Does this lane hold a bottle? A swinging flag over each bottle lane answers that, and one light beam across six lanes reads the whole row; the beam must be free only when every lane is filled. Take the flag's 10 mm pivot rod as datum, with x along the bottles' travel. Caps of 46 mm diameter pass 55 mm below it, 50 mm apart, and must be felt 150 to 180 mm downstream. A second 10 mm rod at x = 19.2, z = −32.6 mm catches the flag when no bottle is there. The beam, 2 mm wide, crosses 46 mm straight above the pivot. Spacers leave at least 7.25 mm along the rod for each flag. Bottles may be wet. The yearly need is 480.

The flag must be light, slide on caps and need no lubrication, so it is acetal. A flat profile laser-cut from 6 mm sheet does everything, and leaves at least 1.25 mm of side play between the spacers. The hole is 10.3 mm, free on the rod.

A long arm ends in a toe of 6 mm radius, 175 mm from the pivot. The gap between two caps is 4 mm, so the toe dips only about 0.3 mm and does not flicker.

With its straight sole on the catch rod the flag hangs at 22 degrees; on a cap it rides at about 12. Above the pivot a horn covers the beam while the flag hangs and clears it when a bottle lifts the toe. I set the horn's edge to pass the beam's middle at half the swing. At 46 mm radius it then stands 3.9 mm to either side, well beyond the beam's 1 mm half-width.

CAD program (build123d, mm):

```python
"""Lane flag. The toe rides on the caps; the horn then leaves the light beam, whose middle its edge passes at half the swing."""

from math import asin, atan2, cos, degrees, hypot, radians, sin
from build123d import *

BOTTLE_H = 125
SLIP = 0.3
FLAG_T = 6
FLAG_ROD_D = 10
FLAG_PIVOT = (38, 180)
FLAG_HANG = 22
FLAG_SOLE, FLAG_TOE, FLAG_TOE_R = -18, 175, 6
FLAG_RIDE = degrees(asin((FLAG_PIVOT[1] - BOTTLE_H - FLAG_TOE_R) / hypot(FLAG_TOE, FLAG_SOLE + FLAG_TOE_R)) + atan2(FLAG_SOLE + FLAG_TOE_R, FLAG_TOE))


def pierce(d, *spots):
    """Round holes in the sketch at hand."""
    with Locations(*spots):
        Circle(d / 2, mode=Mode.SUBTRACT)


def outline(*corners, mode=Mode.ADD):
    turn = sum(a[0] * b[1] - a[1] * b[0] for a, b in zip(corners, corners[1:] + corners[:1]))
    Polygon(*(corners if turn > 0 else corners[::-1]), align=None, mode=mode)


lean = radians(FLAG_HANG + FLAG_RIDE) / 2
horn = [(-r * sin(lean), r * cos(lean)) for r in (34, 55)]
with BuildPart() as flag:
    with BuildSketch(Plane.XZ) as shape:
        outline((-10, FLAG_SOLE), (FLAG_TOE, FLAG_SOLE), (FLAG_TOE, FLAG_SOLE + 2 * FLAG_TOE_R), (12, 17), *horn, (-32, 45))
        fillet(shape.vertices().filter_by(lambda v: v.X < FLAG_TOE - 1), 3)
        with Locations((FLAG_TOE, FLAG_SOLE + FLAG_TOE_R)):
            Circle(FLAG_TOE_R)
        pierce(FLAG_ROD_D + SLIP, (0, 0))
    extrude(amount=FLAG_T / 2, both=True)

result = flag.part
```
